The front rod of a small air cylinder carries the load, holds the piston parts and joins a second rod behind them. With its shoulder against those parts as datum, they stack 9.6 mm deep to the rear on 4 mm bores, followed by the second rod's socket, which is 4 mm plain for 4 mm and then M4 to 11.5 mm depth; to the front it runs in a 6.03 mm guide and a lip seal of 5.7 mm free bore, and its tip stands 23.9 mm from the datum, with only the last 3.5 mm outside when retracted. The load screws in with M3, 6 mm deep, against a 5 mm spanner; blows reach 500 N both ways, the joint must stay closed under them, and 4,000 rods are made a year.

The joint decides the material. To stay closed under 500 N I preload it to about 3.5 kN, which puts 480 MPa on the 3.05 mm neck behind the spigot, before twist. Quenched and tempered 42CrMo4 takes that.

Turned from bar, the spigot is 3.98 mm across and 13.1 long: 9.6 for the stack and 3.5 in the socket's plain bore, which centres the rods. A 5.5 mm M4 stud follows. The running length is ground to 5.94 mm and chromed to 5.98, leaving 0.05 in the guide.

At the tip, two flats 4.85 mm apart and 3 mm long fit the spanner within the exposed 3.5 mm. They end in a 4 mm radius instead of a step, so the lip seal rides up the ramp at assembly. The tip itself narrows to 5.2 mm, below the seal's free bore.

CAD program (CadQuery, mm):

```python
"""Working rod. z = 0 is the shoulder. The spigot runs through the piston into the rear rod"""

from math import radians, tan
import cadquery as cq

STROKE = 10
TRAVEL = STROKE + 0.4  # between the bumpers: the stroke's tolerance is +1 / 0
ROD_NOMINAL = 6
M3, M3_PITCH, M3_DRILL = 3, 0.5, 2.5
M4 = 4
TAP_LEAD = 1.5  # pitches that a tap goes past the full thread
EDGE = 0.15
BODY_L = 37
SEAT_L = 7
BUMPER_T = 1.5
END_STOP = SEAT_L + BUMPER_T  # from the body's end face to the bumper's face
STACK_L = BODY_L - 2 * END_STOP - TRAVEL
CHROME = 0.02
ROD_D = ROD_NOMINAL - 0.02 - 2 * CHROME
ROD_OUT = 5  # the working end beyond the body when retracted
WORK_ROD_L = BODY_L + ROD_OUT - END_STOP - STACK_L
TIP_LEAD_D = 5.2
TIP_LEAD_L = 1
TIP_FLATS = 4.85  # for a 5 spanner
TIP_FLATS_L = 3
TIP_RUNOUT_R = 4  # the flats end in a ramp, which the rod seal rides up
TIP_THREAD_L = 6 + TAP_LEAD * M3_PITCH  # M3 for the load
TIP_DRILL_L = 8
SPIGOT_D = 3.98  # carries the piston and centres the rear rod
SPIGOT_L = STACK_L + 3.5  # its last 3.5 stand in the rear rod's pilot bore
NECK_D = 3.05  # relief between spigot and stud
NECK_L = 2
NECK_RAMP_L = (SPIGOT_D - NECK_D) / 2 / tan(radians(30))
STUD_L = 5.5  # M4
THREAD_CHAMFER = 0.5


def point_length(d):
    """Length of the 118 degree point of a drill."""
    return d / 2 / tan(radians(59))


def turned(points):
    """The turned solid whose half section runs through points (radius, z)."""
    return cq.Workplane("XZ").polyline(points).close().revolve(360, (0, 0, 0), (0, 1, 0))


def blind_hole(mouth, way, d, length, drill_d, drill_l):
    """A hole, d across for its length, that is drilled deeper; it starts at z = mouth and runs along way (1 or -1)."""
    steps = [(0, 0), (d / 2, 0), (d / 2, length), (drill_d / 2, length), (drill_d / 2, drill_l), (0, drill_l + point_length(drill_d))]
    return turned([(r, mouth + way * depth) for r, depth in steps])


stud = -SPIGOT_L - NECK_L
end = stud - STUD_L
blank = turned([
    (0, end), (M4 / 2, end), (M4 / 2, stud), (NECK_D / 2, stud + (M4 - NECK_D) / 2), (NECK_D / 2, -SPIGOT_L - NECK_RAMP_L),
    (SPIGOT_D / 2, -SPIGOT_L), (SPIGOT_D / 2, 0),
    (ROD_D / 2, 0), (ROD_D / 2, WORK_ROD_L - TIP_LEAD_L), (TIP_LEAD_D / 2, WORK_ROD_L), (0, WORK_ROD_L),
])
load_thread = blind_hole(WORK_ROD_L, -1, M3, TIP_THREAD_L, M3_DRILL, TIP_DRILL_L)
flats = (
    cq.Workplane("YZ", origin=(0, 0, WORK_ROD_L))
    .rarray(TIP_FLATS + 2 * TIP_RUNOUT_R, 1, 2, 1)
    .slot2D(2 * TIP_FLATS_L + 2 * TIP_RUNOUT_R, 2 * TIP_RUNOUT_R, 90)
    .extrude(ROD_D, both=True)
)
rod = (
    blank.cut(load_thread)
    .faces("<Z").edges().chamfer(THREAD_CHAMFER)
    .faces(">Z").edges(cq.selectors.RadiusNthSelector(0)).chamfer(EDGE)
    .cut(flats)
)

result = rod
```
